Please design one half of a two-part hanger that carries a plastic busway rail from an M8 bolt. Datum: the rail's underside on its centre plane.

The rail is 44 mm wide and 56 mm high, with its long edges rounded to 3 mm. Under each side runs a channel 2 mm high, open from outside and ending at a wall 7.5 mm from centre. That wall is 2 mm thick and has a 3.8 mm hole centred 0.75 mm below datum. The hole must fix the rail lengthwise, but nothing may come through into the slot behind.

The opposite half is a strap 20 mm wide and 1.5 mm thick. Its top face lies at 82.5 mm and reaches 11 mm past centre on our side, with a weld nut 14 mm across flats beneath. The bolt passes through both halves, and a nut above clamps them. They must close snugly on the rail and not twist against each other. Load: 100 N shared by both halves. Indoor use, 20,000 a year.

Mild steel DC01, 1.5 mm thick, is blanked, pierced and bent in one die, then powder coated. The strap is 20 mm wide, but with its flanges laid flat the top measures about 34 mm, so the strip must be wider than that.

The foot runs under the rail to 8 mm from centre. With 50 N at its very tip, the lever to the leg is 14.75 mm, and the bend sees 50 × 14.75 / 7.5 = 98 MPa, which this steel bears. A 3 mm tongue goes on to 5.8 mm. It enters the hole by 1.7 mm and stays 0.3 mm short of the slot.

The top lies over the other half, with its upper face at 84 mm, and overlaps it by 22 mm. The bolt hole is a slot of 11 × 9 mm, long across the rail, so the halves can close on the rail before the nut clamps them. Two flanges turned down 7 mm stand 21.6 mm apart. They leave 0.8 mm each side of the other strap and stop the halves from turning.

CAD program (OpenSCAD, mm):

```openscad
// Hanger outer.

$fn = 96;

RAIL_W = 44;
HANGER_TOP = 84;
STRAP_W = 20;
STRAP_T = 1.5;
STRAP_R = 1.5;
LAP = 11;
FLANGE_H = 7;
FLANGE_R = 0.8;
FOOT_Y = 5.8;
BOLT_SLOT = [11, 9];  // a slot that lets the halves close on the rail
TONGUE_W = 3;  // the foot ends in a tongue, which enters the hole in the rail's wall and fixes the rail lengthwise
TONGUE_L = 2.2;
eps = 0.01;

// Middle line of a hanger half: foot, leg and top.
function strap_line(side, top) =
    let (y = side * (RAIL_W + STRAP_T) / 2, low = -STRAP_T / 2, high = top - STRAP_T / 2)
    [[side * FOOT_Y, low], [y, low], [y, high], [-side * LAP, high]];

// Middle line across the outer half's top and its two flanges.
function flange_line() =
    let (x = STRAP_W / 2 + FLANGE_R + STRAP_T / 2, high = HANGER_TOP - STRAP_T / 2)
    [[-x, HANGER_TOP - FLANGE_H], [-x, high], [x, high], [x, HANGER_TOP - FLANGE_H]];

// One face of the sheet: the line with its square corners rounded to r,
// moved by s towards the outside of the bends.
function sheet_face(line, r, s) =
    let (
        n = len(line),
        u = [for (i = [0 : n - 2]) (line[i + 1] - line[i]) / norm(line[i + 1] - line[i])]
    )
    [
        line[0] - s * u[1],
        for (i = [1 : n - 2], a = [0 : 360 / $fn : 90])
            line[i] + r * (u[i] - u[i - 1]) + (r + s) * (sin(a) * u[i - 1] - cos(a) * u[i]),
        line[n - 1] + s * u[n - 3]
    ];

// A strip of sheet bent along a middle line.
module bent(line, thickness, radius, width) {
    r = radius + thickness / 2;
    outer = sheet_face(line, r, thickness / 2);
    inner = sheet_face(line, r, -thickness / 2);
    linear_extrude(width, center = true)
        polygon(concat(outer, [for (i = [len(inner) - 1 : -1 : 0]) inner[i]]));
}

module hanger_strap(side, top) {
    difference() {
        rotate([90, 0, 90])
            bent(strap_line(side, top), STRAP_T, STRAP_R, STRAP_W);
        // the foot's end is cut back on both sides of the tongue
        translate([0, 0, -STRAP_T - eps])
            linear_extrude(STRAP_T + 2 * eps)
                difference() {
                    square([STRAP_W + 2 * eps, 2 * (FOOT_Y + TONGUE_L)], center = true);
                    square([TONGUE_W, RAIL_W], center = true);
                }
    }
}

difference() {
    union() {
        hanger_strap(1, HANGER_TOP);
        rotate([90, 0, 0])
            bent(flange_line(), STRAP_T, FLANGE_R, 2 * LAP);
    }
    translate([0, 0, HANGER_TOP - STRAP_T - eps])
        linear_extrude(STRAP_T + 2 * eps)
            hull()
                for (s = [-1, 1])
                    translate([0, s * (BOLT_SLOT[0] - BOLT_SLOT[1]) / 2])
                        circle(d = BOLT_SLOT[1]);
}
```
